Wafers in an inverted cassette rest their edges on a steel rod, which must never touch them. This part covers the rod. Each rotor takes two, so 300 a year.

Datum: the foot of the rod's axis, at the back plate's rear face.
- The rod is 6 mm in diameter. It leaves the plate's front face at 6.4 mm, runs straight to 143.6 mm, then turns outward at 18 mm centre-line radius into an arm at 161.6 mm.
- The last wafer stands at 135.2 mm. A centred wafer's edge comes within 5.6 mm of the rod's axis and needs at least 1 mm of clearance.
- The arm is welded to a ring that begins about 33 mm out. At least 8 mm next to the ring must stay bare, for cooling during welding.
- It must not turn or creep along the rod between 15 and 80 °C.
- Deionised water, acid traces; no particles, and no gap that holds water.

PFA stands the acid traces and the 80 °C nitrogen, and it is soft enough not to chip a wafer's edge. It comes as seamless tube, which is cut and bent warm to the rod's own path, so no mould is needed.

The bore is 5.9 mm on a 6 mm rod, so the tube is pushed on warm and grips as it cools. PFA grows more than steel: from 20 to 80 °C the bore gains about 0.04 mm on the rod and stays 0.06 mm tight. That closes the gap to water and holds the tube in place.

With 8 mm outside, the wall is 1.05 mm and a centred wafer has 1.6 mm of clearance.

The tube starts on the plate's face, so no steel shows beside the first wafers. It follows the bend and ends 22 mm out along the arm. About 11 mm of bare rod is left before the ring, enough for a copper chill.

CAD program (CadQuery, mm):

```python
"""Sleeve."""

import cadquery as cq

LENGTH = 171
DISC_T = 6.4
RING_Z = LENGTH - DISC_T
ROD_D = 6  # cold-drawn and ground bar, h6; it yields at 310 MPa or more
ARM_Z = RING_Z - ROD_D / 2  # the arms touch the ring, with no weld metal between
RETAINER_BEND_R = 18
SLEEVE_D, SLEEVE_REACH = 8, 22  # leaves room for a split copper chill on the arm while the tip is welded
SLEEVE_BORE = 5.9  # seamless tube, pushed on warm; it still grips at 80 C

path = (
    cq.Workplane("XZ")
    .moveTo(0, DISC_T)
    .lineTo(0, ARM_Z - RETAINER_BEND_R)
    .tangentArcPoint((RETAINER_BEND_R, ARM_Z), relative=False)
    .lineTo(SLEEVE_REACH, ARM_Z)
)

result = (
    cq.Workplane("XY", origin=(0, 0, DISC_T))
    .circle(SLEEVE_D / 2)
    .circle(SLEEVE_BORE / 2)
    .sweep(path)
)
```
